- Carries one end of a hydraulic block on a flat machine frame.
- Datum: the block's end face and the frame surface, on the block's centre line.
- Block: 76.2 mm wide, underside 9.6 mm above the frame. Two M8 threads in the end face, ±30.15 mm from the centre line, 17.5 mm up.
- Frame: two M8 screws, ±30.15 mm from the centre line, 18 mm out from the end face.
- Hose ports in the same end face need everything above 31 mm kept free.
- Load: about 92 N downward, plus some hose pull.
- Indoors, oil splashes.
- 3,000 a year.

Two flat faces at a right angle, each with two holes, make a bent strip the obvious form. At 3,000 a year laser cutting and a press brake need no special tool. The material is 2 mm S235, tumbled and zinc plated against splashes.

The weight runs down the upright and meets the frame 3.6 mm out, where the bend ends. That is 2.6 mm from the middle of the sheet: 92 × 2.6 / (58.8 × 2² / 6) = 6 MPa across the bolt holes. The rest of the strength is there for hose pull.

Both legs are 25.4 mm. The upright ends well below the ports, and the sole keeps 3 mm of metal outside its holes. The inside bend radius is 1.6 mm, and the nearest hole edge lies 9.5 mm beyond the bend. Holes of 8.7 mm give M8 screws 0.7 mm of play, which takes up small errors in hole position. The free corners are rounded to 3 mm.

The part in build123d (millimetres):

```python
"""Foot. The upright's back lies on y = 0, the sole on z = 0."""

from build123d import *

SIDE = 76.2
HALF = SIDE / 2
FOOT_LEG, FOOT_T, FOOT_BEND, FOOT_CORNER, FOOT_HOLE = 25.4, 2, 1.6, 3, 8.7
BOLT_X = 30.15
BOLT_HEIGHT = 17.5
FLOOR_HOLE_Y = 18

with BuildPart() as foot:
    with BuildSketch(Plane.YZ) as section:
        Polygon((0, 0), (0, FOOT_LEG), (-FOOT_T, FOOT_LEG), (-FOOT_T, FOOT_T),
                (-FOOT_LEG, FOOT_T), (-FOOT_LEG, 0), align=None)
        fillet(section.vertices().sort_by_distance((0, 0))[0], FOOT_BEND + FOOT_T)
        fillet(section.vertices().sort_by_distance((-2 * FOOT_T, 2 * FOOT_T))[0], FOOT_BEND)
    extrude(amount=HALF, both=True)
    fillet(foot.edges().filter_by(Axis.Z).group_by(Axis.Y)[0]
           + foot.edges().filter_by(Axis.Y).group_by(Axis.Z)[-1], FOOT_CORNER)
    with Locations((0, -FLOOR_HOLE_Y, 0), Pos(0, 0, BOLT_HEIGHT) * Rot(90, 0, 0)):
        with Locations((-BOLT_X, 0), (BOLT_X, 0)):
            Hole(FOOT_HOLE / 2, 2 * FOOT_T)

result = foot.part
```
